Behind the connector plate of a robot's base we want a shelf, so that the panel can be wired on a bench and then slid in whole. 60 a year.

Datum: the plate's inner face, x = 0 inwards, y from its middle, z from the lower edge of the base's opening. The opening is 196 wide and 164 high.

- The plate has M6 threads at z = 38: y = ±60 to hold the shelf, y = 0 and 80 for earth screws, which must touch or pass the shelf.
- A circuit board, 90 × 74, sits on M3 standoffs, 80 × 64 apart, about x = 77, y = 40.
- A clamp for the 35 mm cable bundle sits at x = 247, y = −25, on two M6 screws at x = 262, y = 1 and x = 232, y = −51.

Loose cables move below, so stay above z = 5. Reckon with 150 N on the clamp while wiring. Dry and indoors.

One plate with one fold makes shelf and fixing flange: S235, 4.76 mm thick, laser cut, chamfered, folded up on a radius of 5, tapped and zinc plated. Bare plating, unlike paint, lets the earth screw make contact.

The shelf is 184 wide, which leaves 6 mm each side in the opening. It runs 290 mm inwards, far enough to carry the clamp with some edge to spare. Its underside is at z = 8.

The hand load sets the thickness: 150 N × 247 mm = 37 N m on a section modulus of 695 mm³ is 53 MPa, and the clamp sinks about 2 mm.

The flange has four 7 mm holes at z = 38, two for fixing and two for the earth screws. The board's four M3 threads and the clamp's two M6 threads are cut straight into the plate. The inner corners are rounded by 10, so that they don't catch cables as the panel slides in. That doesn't blunt the edges themselves, which the laser leaves square and which can cut a cable's jacket: they are broken by 0.5 all round, on both faces, before the plate is folded and plated.

The part in build123d (millimetres):

```python
"""Cable tray.

The plate's inner face is x = -372 here, and z = 0 is the shelf's underside, 8 above the lower edge of the opening.
TRAY_Z and the heights of bolts and studs are counted from the floor, 78 below that edge.
"""

import math
from collections import namedtuple
from build123d import *

STOCK = 4  # machining stock on castings
CLEAR = {3: 3.4, 4: 4.5, 5: 5.5, 6: 6.6, 8: 9, 10: 11, 12: 13.5, 16: 17.5, 20: 22}  # ISO 273, medium
PITCH = {3: 0.5, 4: 0.7, 5: 0.8, 6: 1, 8: 1.25, 10: 1.5, 12: 1.75, 16: 2, 20: 2.5}
TAP_DRILL = {3: 2.5, 4: 3.3, 5: 4.2, 6: 5, 8: 6.8, 10: 8.5, 12: 10.2, 16: 14, 20: 17.5}
THROUGH = 3  # how far a tap runs past a through hole
EDGE_BREAK = 0.5
CENTRE = ((0, 0),)


def polar(r, degrees, at=(0, 0)):
    return (at[0] + r * math.cos(math.radians(degrees)), at[1] + r * math.sin(math.radians(degrees)))


def corners(w, h, at=(0, 0)):
    return tuple((at[0] + i * w / 2, at[1] + j * h / 2) for i, j in ((1, 1), (-1, 1), (-1, -1), (1, -1)))


def shifted(points, at, turn=0):
    c, s = polar(1, turn)
    return tuple((at[0] + u * c - v * s, at[1] + u * s + v * c) for u, v in points)


PANEL_X = 372
TRAY_T, TRAY_Z, TRAY_LENGTH, TRAY_BEND = 4.76, 86, 290, 5
TRAY_BOLTS = ((-60, 116), (60, 116))
EARTH_STUD = (0, 116)
STRAP_STUD = (80, 116)
BOARD_W = 74
BOARD_L = 90
BOARD_AT = (-295, 40)
BOARD_HOLES = corners(BOARD_L - 10, BOARD_W - 10)
CLIP_BOLTS = ((0, -30), (0, 30))
TRAY_CLIP, TRAY_CLIP_TURN = (-125, -25), -30
Facing = namedtuple("Facing", "side level d inner points stock", defaults=(0, CENTRE, STOCK + 1))
Pad = namedtuple("Pad", "side level w h points stock", defaults=(CENTRE, STOCK + 1))
Bore = namedtuple("Bore", "side level d depth inner points lead", defaults=(0, CENTRE, 1))
Rim = namedtuple("Rim", "side level d points arc", defaults=(CENTRE, (0, 360)))  # the broken edge round a face
Keyseat = namedtuple("Keyseat", "side level width depth points")
Drilled = namedtuple("Drilled", "side level d depth points flat", defaults=(False,))
Tapped = namedtuple("Tapped", "side level size depth points fine", defaults=(0,))
Reamed = namedtuple("Reamed", "side level d depth points")
PAD_CORNER = 10
REAM_STOCK, REAM_RUN_OUT = 0.2, 0.5  # the drill before a reamer is so much thinner, and goes so much deeper


def spot(side, level, point=(0, 0), turn=0):
    """A place on a face, with z pointing out of it; turn is counted from the first to the second of the other axes."""
    axis, sign = "XYZ".index(side[1]), 1 if side[0] == "+" else -1

    def spread(pair, along):
        return (*pair[:axis], along, *pair[axis:])

    return Plane(spread(point, level), spread(polar(1, turn), 0), spread((0, 0), sign)).location


def spots(side, level, points, frame=Location()):
    return [frame * spot(side, level, point) for point in points]


def outline(points):
    """A polygon; a third number rounds that corner."""
    area = sum(a[0] * b[1] - a[1] * b[0] for a, b in zip(points, [*points[1:], points[0]]))
    with BuildSketch() as sketch:
        Polygon(*[p[:2] for p in (points if area > 0 else points[::-1])], align=None)
        for u, v, radius in (p for p in points if len(p) > 2):
            fillet(sketch.vertices().sort_by_distance((u, v, 0))[0], radius)
    return sketch.sketch


def turned(profile, place=None):
    """A profile of (radius, z), revolved about z."""
    with BuildPart() as body:
        with BuildSketch(Plane.XZ):
            add(outline(profile))
        revolve(axis=Axis.Z)
    return place * body.part if place else body.part


def slab(axis, span, points, edge=0):
    """An outline on the other two axes, drawn along that axis over span, with rounded edges."""
    side = {"X": "+X", "Y": "-Y", "Z": "+Z"}[axis]
    plane = Plane(spot(side, max(span) if axis == "Y" else min(span)))
    with BuildPart() as body:
        with BuildSketch(plane):
            add(outline(points))
        extrude(amount=abs(span[1] - span[0]))
        if edge:
            ends = body.faces().filter_by(plane)
            fillet([e for face in ends for e in face.edges()], edge)
    return body.part


def rounded(w, h, radius, at=(0, 0), turn=0):
    return [(*p, radius) for p in shifted(corners(w, h), at, turn)]


def tap_pitch(feature):
    return feature.fine or PITCH[feature.size]


def tap_drill(feature):
    return feature.size - feature.fine if feature.fine else TAP_DRILL[feature.size]


def tap_drill_depth(feature):
    return feature.depth + 4.5 * tap_pitch(feature)


def cutter(f):
    """What one feature takes away, at the origin, with the tool above it."""
    with BuildPart() as cut:
        if isinstance(f, Facing):
            add(turned([(f.inner / 2, 0), (f.d / 2, 0), (f.d / 2, f.stock), (f.inner / 2, f.stock)]))
        elif isinstance(f, Pad):
            add(slab("Z", (0, f.stock), rounded(f.w, f.h, PAD_CORNER)))
        elif isinstance(f, Bore):
            mouth = [(f.d / 2, -f.lead), (f.d / 2 + f.lead, 0)] if f.lead else [(f.d / 2, 0)]
            add(turned([(f.inner / 2, -f.depth), (f.d / 2, -f.depth), *mouth, (f.inner / 2, 0)]))
        elif isinstance(f, Rim):
            with BuildSketch(Plane.XZ.rotated((0, 0, f.arc[0]))):
                add(outline([(f.d / 2 - 2 * EDGE_BREAK, EDGE_BREAK), (f.d / 2 + EDGE_BREAK, -2 * EDGE_BREAK), (f.d / 2 + EDGE_BREAK, EDGE_BREAK)]))
            revolve(axis=Axis.Z, revolution_arc=f.arc[1] - f.arc[0])
        elif isinstance(f, Drilled):
            add(turned([(0, -f.depth - (0 if f.flat else 0.3 * f.d)), (f.d / 2, -f.depth), (f.d / 2, 0), (0, 0)]))
        elif isinstance(f, Reamed):
            core, deep = (f.d - REAM_STOCK) / 2, f.depth + REAM_RUN_OUT
            add(turned([(0, -deep), (core, -deep), (core, -f.depth), (f.d / 2, -f.depth), (f.d / 2, 0), (0, 0)]))
        else:
            core, deep = tap_drill(f) / 2, tap_drill_depth(f)
            add(turned([(0, -deep - 0.6 * core), (core, -deep), (core, -f.depth), (f.size / 2, -f.depth), (f.size / 2, 0), (0, 0)]))
    return cut.part


def cutters(f):
    """What one feature takes away, in its places."""
    if isinstance(f, Keyseat):
        a, b = f.points
        turn = math.degrees(math.atan2(b[1] - a[1], b[0] - a[0]))
        with BuildPart() as seat:
            with BuildSketch(Plane(spot(f.side, f.level, ((a[0] + b[0]) / 2, (a[1] + b[1]) / 2), turn))):
                SlotCenterToCenter(math.dist(a, b), f.width)
            extrude(amount=-f.depth)
        return [seat.part]
    tool = cutter(f).solid()
    return [place * tool for place in spots(f.side, f.level, f.points)]


Sheet = namedtuple("Sheet", "t outline holes windows flanges edge", defaults=((), (), (), 0))
Flange = namedtuple("Flange", "a b angle radius length holes", defaults=((),))


def cut_edges(flat, folds):
    """Where the two skins of a flat meet its outline and windows. Screw holes are left out, and so are the folds, given by their middles."""
    edges = [edge for skin in flat.faces().filter_by(Plane.XY) for edge in skin.edges() if not (edge.is_closed and edge.radius < CLEAR[20] / 2)]
    return [edge for edge in edges if all(math.hypot((edge @ 0.5).X - fold.X, (edge @ 0.5).Y - fold.Y) > 0.1 for fold in folds)]


def sheet_piece(sheet):
    t = sheet.t
    with BuildPart() as piece:
        with BuildSketch():
            if isinstance(sheet.outline, (int, float)):
                Circle(sheet.outline / 2)
            else:
                add(outline(sheet.outline))
            for window in sheet.windows:
                add(outline(window), mode=Mode.SUBTRACT)
            for u, v, d in sheet.holes:
                with Locations((u, v)):
                    Circle(d / 2, mode=Mode.SUBTRACT)
        extrude(amount=t)
        if sheet.edge:
            chamfer(cut_edges(piece.part, [(Vector(*f.a) + Vector(*f.b)) / 2 for f in sheet.flanges]), sheet.edge)
        for f in sheet.flanges:
            start, along = Vector(*f.a), Vector(*f.b) - Vector(*f.a)
            out = along.normalized().cross(Vector(0, 0, 1))
            hinge = Axis(start + Vector(0, 0, t + f.radius), -along) if f.angle > 0 else Axis(start - Vector(0, 0, f.radius), along)
            with BuildSketch(Plane(start, along, out)) as section:
                Rectangle(along.length, t, align=Align.MIN)
                if sheet.edge:
                    chamfer(section.vertices(), sheet.edge)
            revolve(axis=hinge, revolution_arc=abs(f.angle))
            with BuildPart(mode=Mode.PRIVATE) as leg:
                with BuildSketch(Plane(start + Vector(0, 0, t), along, (0, 0, -1))):
                    Rectangle(along.length, f.length, align=Align.MIN)
                    for u, v, d in f.holes:
                        with Locations((u, v)):
                            Circle(d / 2, mode=Mode.SUBTRACT)
                extrude(amount=t)
                if sheet.edge:
                    chamfer(cut_edges(leg.part, [start + along / 2]), sheet.edge)
            add(leg.part.rotate(hinge, abs(f.angle)))
    return piece.part


TRAY_EDGE, TRAY_RISE = -PANEL_X + TRAY_T + TRAY_BEND, TRAY_Z + TRAY_T + TRAY_BEND
TRAY = Sheet(TRAY_T, [(TRAY_EDGE, -92), (TRAY_LENGTH - PANEL_X, -92, 10), (TRAY_LENGTH - PANEL_X, 92, 10), (TRAY_EDGE, 92)], flanges=[
    Flange((TRAY_EDGE, 92), (TRAY_EDGE, -92), 90, TRAY_BEND, 36, [(92 - y, z - TRAY_RISE, 7) for y, z in (*TRAY_BOLTS, EARTH_STUD, STRAP_STUD)])],
    edge=EDGE_BREAK)  # cables slide over the edges
TRAY_TAPS = [Tapped("+Z", TRAY_T, 3, TRAY_T + THROUGH, shifted(BOARD_HOLES, BOARD_AT)), Tapped("+Z", TRAY_T, 6, TRAY_T + THROUGH, shifted(CLIP_BOLTS, TRAY_CLIP, TRAY_CLIP_TURN))]
blank = sheet_piece(TRAY)
features = TRAY_TAPS

with BuildPart() as piece:
    add(blank)
    for kinds in ((Facing, Pad), (Bore, Keyseat), Rim, (Drilled, Tapped, Reamed)):
        if tools := [tool for f in features if isinstance(f, kinds) for tool in cutters(f)]:
            add(tools, mode=Mode.SUBTRACT)

result = piece.part
```
